Plastic guide pads line the mouths of two telescopic boom tubes, and something must stop the sliding inner tube from dragging them out. With its shim, each pad is 3.8 mm thick, lies on the mouth's inner wall and has a 6 mm lip that stands 19 mm up the face of a 12 mm steel collar; pads are 96 mm wide in one mouth and 76 in the other. The lip has two 7 mm holes, 44 mm apart and 11 mm up from the wall, over M5 threads in the collar, because thicker shims will later move the pad inward. Drag is about 0.5 kN. Grease, grit and rain reach it, and the machines use 360 a year.

The lip alone would take the drag in bending, and plastic under screw heads creeps. A steel strip in front of the lip spreads the clamping and also backs the pad's end. I cut it by laser from 5 mm S235 and have it zinc-plated, since bare steel would rust in the rain.

It is 76 mm wide, the width of the narrow pad, so one piece serves both mouths. In height it runs from the top of the lip to 3 mm past the wall. That covers most of the pad's 3.8 mm end and still stays 0.8 mm back from its sliding face.

The two holes are 5.5 mm, a normal fit for M5. They hold the strip in place while the pad's larger holes let the pad shift behind it when a thicker shim goes in. Corners have 3 mm radii, since hands work here at every pad change.

CAD program (OpenSCAD, mm):

```openscad
// Pad keeper.

$fn = 96;

CLEAR_5 = 5.5;
BOOM_R = 12;
STAGE_2 = [100, 140, -105, 1405];
NARROW_PAD = STAGE_2[0] - 2 * BOOM_R;
COLLAR_RIM = 19;
PAD_T = 3.8;
PAD_SCREWS = [-22, 22];
PAD_SCREW_UP = 11;
KEEPER_T = 5;
CORNER_R = 3;

low = 0.8 - PAD_T;

module rounded_rectangle(size, r) {
    offset(r = r)
        translate([r, r])
            square([size[0] - 2 * r, size[1] - 2 * r]);
}

module holes(d, centres) {
    for (c = centres)
        translate(c)
            circle(d = d);
}

linear_extrude(height = KEEPER_T)
    difference() {
        translate([-NARROW_PAD / 2, low])
            rounded_rectangle([NARROW_PAD, COLLAR_RIM - low], CORNER_R);
        holes(CLEAR_5, [for (y = PAD_SCREWS) [y, PAD_SCREW_UP]]);
    }
```
